- Joins the two side rails of a lift table's floor frame, and holds one end of the power pack's mounting plate.
- Datum: the middle of the line through that plate's two bolts, at floor level; x along the table, y across it.
- Side rails: inner edges at y = ±200, 6 mm thick, flat on the floor.
- Mounting plate: 5 mm thick, underside at z = 6, covering x = -13 and beyond. Its M8 x 10 bolts stand at y = ±146.
- Two button-head screws hold the valve block from below the plate, at x = 0, y = 31 and -51. Their heads are 17.5 mm across and 5.5 mm high.
- An earth boss, 16 mm in diameter, stands at x = 42, y = 178.
- Load: take the whole power pack, about 30 kg with its oil, with the floor underneath.
- Dry, indoors. 500 a year.

This is a flat strip lying on the floor between the rails, so I laser-cut it from 6 mm S235, 400 mm long and 105 mm wide. At 6 mm its top is level with the rails and meets the mounting plate's underside.

The same thickness makes room for the valve block's screws. Their 5.5 mm heads hang below the plate, so they need openings here, and they end 0.5 mm above the floor. The openings are 22 mm, which leaves about 2 mm round each head.

The plate's bolts go into M8 threads cut straight into the strip. A 10 mm bolt through the 5 mm plate engages 5 mm, or four turns, and its tip stays 1 mm off the concrete. Nuts would have no room underneath.

The bolt line lies 4 mm off the strip's middle. The width also takes the whole foot of the earth boss, 42 mm to one side.

The part in FreeCAD (millimetres):

```python
"""Cross flat. The origin is the strip's middle at floor level, which lies at x = 4 from the brief's datum."""

import FreeCAD as App
import Part
from FreeCAD import Vector

SIDES = (-1, 1)
BASE_W = 640
BASE_T = 6
RAIL_W = 120
FLAT_W, FLAT_X = 105, 297
PACK_AT = (315, -10, 95)
PLATE_BOLTS_X, PLATE_BOLTS_Y = (293, 573), 146
BLOCK_T = 44
BLOCK_FEET = 82
BLOCK_FEET_AT = [(PACK_AT[0] - BLOCK_T / 2, PACK_AT[1] + s * BLOCK_FEET / 2) for s in SIDES]


def plate(length, width, thickness, holes=()):
    """A flat piece that lies on z = 0, with holes (x, y, diameter)."""
    part = Part.makeBox(length, width, thickness, Vector(-length / 2, -width / 2, 0))
    for x, y, d in holes:
        part = part.cut(Part.makeCylinder(d / 2, thickness + 2, Vector(x, y, -1)))
    return part


tapped = [(PLATE_BOLTS_X[0] - FLAT_X, s * PLATE_BOLTS_Y, 8) for s in SIDES]  # M8
heads = [(x - FLAT_X, y, 22) for x, y in BLOCK_FEET_AT]  # room for the valve block's screws

result = plate(FLAT_W, BASE_W - 2 * RAIL_W, BASE_T, holes=tapped + heads)
Part.show(result)
```
